Two side plates carry a track roller between them, and a fixed axle joins the three. Measure everything from the roller's middle.

Two ball bearings of bore 20 sit with their centres 43 mm out. With their sleeve and spacers they fill the space between the plates, whose inner faces are 67 out. The plates are 8 thick, and each has a 20.5 hole with two flats 17.5 apart. Outside each plate come a 3 mm washer, a 3.5 mm spring washer and an M16 dome nut with 19.2 mm of thread. The nuts must clamp plates and bearing stack firmly together, and the axle may not turn with them.

Worst load on the roller is 5.2 kN, half the loaded machine with shock doubled. It runs in mud. 2,400 a year.

Clamping decides the lengths. The 19.98 body ends 74.5 out, half a millimetre inside each plate's outer face, so the washer presses on the plate and never on the axle's shoulder. The M16 ends run to 99, which puts 17.5 mm of thread in each nut and leaves 1.7 before it bottoms.

Two flats, 17 apart, sit in the plates' holes and stop the axle turning while the nuts are tightened. They begin at 66.5, half a millimetre before the plate's inner face.

The plates support the axle 71 out and the bearings load it 43 out, so bending is 2.6 kN x 28 mm = 73 N m. On a 20 mm bar that is 93 MPa, comfortable for C45.

The axle is turned from bar and threaded, then the flats are cut. Zinc plating keeps the threads free, and chamfered ends lead it through the bearings.

The part in FreeCAD (millimetres):

```python
"""Bogie axle."""

import FreeCAD as App
import Part
from FreeCAD import Vector

B6204 = (20, 47, 14)
ROLLER_SEAT = 36
AXLE_D, AXLE_THREAD, AXLE_IN_NUT, AXLE_FLATS = 19.98, 16, 17.5, 17
WASHER_T, SPRING_WASHER_T = 3, 3.5
LONG_SPACER = 17
PLATE = 8


def section(points):
    """The half section (r, z) of a round piece."""
    corners = [Vector(r, 0, z) for r, z in points]
    return Part.Face(Part.makePolygon(corners + corners[:1]))


def both_halves(half):
    return half + [(r, -z) for r, z in reversed(half)]


BOGIE_AT = ROLLER_SEAT + B6204[2] + LONG_SPACER  # each plate's inner face, from the roller's middle
BOGIE_AXLE_BODY = BOGIE_AT + PLATE - 0.5
BOGIE_NUTS_AT = BOGIE_AT + PLATE + WASHER_T
BOGIE_AXLE_HALF = BOGIE_NUTS_AT + SPRING_WASHER_T + AXLE_IN_NUT


def axle_end(body, tip):
    """From the tip inward: chamfer, M16 thread, shoulder with its lead-in."""
    return [(AXLE_THREAD / 2 - 1.5, tip), (AXLE_THREAD / 2, tip - 1.5), (AXLE_THREAD / 2, body), (AXLE_D / 2 - 0.5, body), (AXLE_D / 2, body - 0.5)]


def axle(body, tip):
    profile = section(both_halves(axle_end(body, tip)[::-1] + [(0, tip)]))
    return profile.revolve(Vector(0, 0, 0), Vector(0, 0, 1), 360)


FLATS_AT = BOGIE_AT - 0.5

flats = []
for x in (-AXLE_FLATS / 2 - 4, AXLE_FLATS / 2):
    for z in (-FLATS_AT - 2 * PLATE, FLATS_AT):
        flats.append(Part.makeBox(4, AXLE_D, 2 * PLATE, Vector(x, -AXLE_D / 2, z)))

result = axle(BOGIE_AXLE_BODY, BOGIE_AXLE_HALF).cut(flats)
Part.show(result)
```
